When the power fails, a sprung pin must stop the motor shaft of a robot joint. Design the toothed wheel that it catches.

The wheel runs on a 35 mm shaft. Two dry friction washers, 35.4 mm inside and 39.8 mm outside, squeeze it from both sides, and it slips at 3.95 N m. They stand 2 mm apart when their spring has its right force; a thicker wheel would slip later. The shaft turns at up to 2,000 rpm, and a gear of 100 to 1 follows it. From standstill, the joint may move by no more than about 0.6° before the pin catches.

The pin is 3 mm thick and moves radially, in the wheel's plane. Its tip stands at 35.6 mm from the shaft's axis when drawn back and at 32.1 mm when released. The solenoid's face is at 36 mm. The pin may strike at full speed. The place is dry and must stay free of grease. Two per robot.

How many teeth? More teeth catch sooner, but leave the pin less time to fall. Six let the shaft turn 60° at most, which is 0.6° at the joint. The gaps are then about 30 mm long, and at 2,000 rpm the 3 mm pin has nearly 4 ms to drop into one.

The disc is 64 mm across, so the released pin stops 0.1 mm short of it. The teeth reach 34.8 mm from the axis. That gives 2.7 mm of overlap with the pin out and 0.8 mm of clearance with it drawn back.

Slipping at 3.95 N m puts about 118 N on a tooth. It is 5 mm wide and 2 mm thick, so bending is slight; the blow of a round pin on a thin edge is what hurts. Hence C45, laser cut and hardened to 42 HRC, then tumbled so that no burr cuts the linings.

The bore is 35.3 mm, free on the shaft, because only the linings may pass torque.

The model, in CadQuery:

```python
"""Shoulder brake star."""

import cadquery as cq

STAR_T = 2
STAR_TEETH = 6


class JointSize:
    """One of the three sizes of joint module."""

    def __init__(self, back_d, star_d):
        self.back_d = back_d
        self.star_d = star_d


SHOULDER = JointSize(back_d=35, star_d=70)


def brake_star(j):
    """A wave spring squeezes its two dry linings between keyed pressure plates: it holds the load, and slips at 1.2 times the joint's peak torque."""
    tooth = cq.Workplane("XY").rect(8, 5).extrude(STAR_T).edges("|Z").fillet(1).val()
    teeth = (
        cq.Workplane("XY")
        .polarArray(j.star_d / 2 - 4.2, 0, 360, STAR_TEETH)
        .eachpoint(lambda loc: tooth.moved(loc))
    )
    return (
        cq.Workplane("XY")
        .circle(j.star_d / 2 - 3)
        .circle(j.back_d / 2 + 0.15)
        .extrude(STAR_T)
        .union(teeth)
    )


result = brake_star(SHOULDER)
```
